Two cast housing halves of an air drive meet on a milled plane, and this seal keeps 8 bar inside. It lies in a groove 1.5 mm wide and 1.2 deep in one half; the other half is flat.

From the shaft axis, the groove's middle line follows a radius of 43 mm, then a straight run at y = 13.5 that steps out round a pocket to x = ±7.3, y = 24.5, with 2 mm bends.

The loop passes both sides of the chamber, one at 8 bar while the other is vented. A fixed barrier in the pocket parts them at the back. Across from it a vane parts them, and its tip sweeps the curve from 2 degrees above the x axis on one side to 2 degrees above it on the other. Air must not creep along the groove from one to the other. Screws clamp the joint at x = ±35.5, y = 20.5, and at six places on a radius of 46.2 mm, every 30 degrees from 15 degrees below the x axis. Grease and filtered air touch it. 10,000 a year.

There are two leaks to stop: outward across the joint, and lengthwise along the groove. A closed loop of nitrile rubber, compression moulded to the groove's shape, has no splice and stands up to grease.

The section is 1 mm wide and 1.5 high, so closing the joint squeezes it by 0.3 mm, a fifth. It then fills 1.5 of the groove's 1.8 mm², which leaves the rubber room to spread.

That spare room is also the path along the groove. Round beads of 1.6 mm, 0.1 wider than the groove, dam it, so that air can't run its whole length. There are 23: one behind the pocket, two beside the screws at x = ±35.5, and 20 on the curve, every 10 degrees from 5 degrees above the x axis on one side to 5 degrees above it on the other. Every third bead on the curve lies beside a screw, where the joint is clamped tightest. Radii of 0.5 mm blend the beads into the cord. The mould parts at half height, so its flash stays off both sealing faces.

The vane is why the curve has so many. While it stands between two beads, that stretch of groove is open to both sides. Air then creeps past the vane's tip, held back only by the clamped land between chamber and groove, 0.75 mm wide. Beads beside the screws alone would be 22.5 mm or more apart round the curve. One every 10 degrees cuts the open stretch to 7.5 mm and leaves the groove nine tenths full. It doesn't close the stretch, so some air still creeps by; that leak has to be measured and allowed for in the air supply.

The part in CadQuery (millimetres):

```python
"""Joint seal."""

import math
import cadquery as cq

CHAMBER_R = 41.5
CHAMBER_END = 12
POCKET_BACK = 5.8
POCKET_Y = 23
GROOVE_OFFSET = 1.5
GROOVE_H = 1.2
GROOVE_BEND_R = 2
BAR_SCREW_AT = (35.5, 20.5)
SQUEEZE = 0.3
JOINT_SEAL_W = 1
DAM_D, DAM_ROOT_R = 1.6, 0.5  # beads on the joint seal dam its groove, so that air can't run its whole length
DAM_STEP, DAM_END = 10, 5  # degrees between the beads on the curve, and from the x axis up to the last one on each side


def polar(r, degrees):
    return r * math.cos(math.radians(degrees)), r * math.sin(math.radians(degrees))


def both_sides(x, *rest):
    return [(x, *rest), (-x, *rest)]


def joint_seal_line():
    """The middle line of the joint seal."""
    r = CHAMBER_R + GROOVE_OFFSET
    end = CHAMBER_END + GROOVE_OFFSET
    corner = math.sqrt(r**2 - end**2)
    pocket_x, pocket_y = POCKET_BACK + GROOVE_OFFSET, POCKET_Y + GROOVE_OFFSET
    line = (
        cq.Workplane("XY")
        .moveTo(-corner, end)
        .threePointArc((0, -r), (corner, end))
        .lineTo(pocket_x, end)
        .lineTo(pocket_x, pocket_y)
        .lineTo(-pocket_x, pocket_y)
        .lineTo(-pocket_x, end)
        .close()
        .val()
    )
    return line.fillet2D(GROOVE_BEND_R, line.Vertices())


def joint_seal_band(width):
    line = joint_seal_line()
    return (
        cq.Sketch()
        .face(line.offset2D(width / 2)[0])
        .face(line.offset2D(-width / 2)[0], mode="s")
    )


def dam_angles():
    """Where the beads stand on the curve that the vane sweeps; every third one is beside a screw."""
    return range(180 - DAM_END, 360 + DAM_END + 1, DAM_STEP)


def dam_places():
    """Behind the pocket, beside the two screws next to it, and all along the vane's sweep; x runs along the seal."""
    straight = [(0, POCKET_Y + GROOVE_OFFSET), *both_sides(BAR_SCREW_AT[0], CHAMBER_END + GROOVE_OFFSET)]
    return [
        *[cq.Location((x, y, 0)) for x, y in straight],
        *[cq.Location((*polar(CHAMBER_R + GROOVE_OFFSET, angle), 0), (0, 0, 1), angle - 90) for angle in dam_angles()],
    ]


def at_dam_root(edge):
    """Whether an upright edge is where a bead meets the band."""
    center = edge.Center()
    return any(
        abs(math.dist((center.x, center.y), place.toTuple()[0][:2]) - DAM_D / 2) < 1e-3
        for place in dam_places()
    )


height = GROOVE_H + SQUEEZE
beads = cq.Workplane("XY").pushPoints(dam_places()).circle(DAM_D / 2).extrude(height)

result = (
    cq.Workplane("XY")
    .placeSketch(joint_seal_band(JOINT_SEAL_W))
    .extrude(height)
    .union(beads)
    .edges("|Z")
    .filter(at_dam_root)
    .fillet(DAM_ROOT_R)
)
```
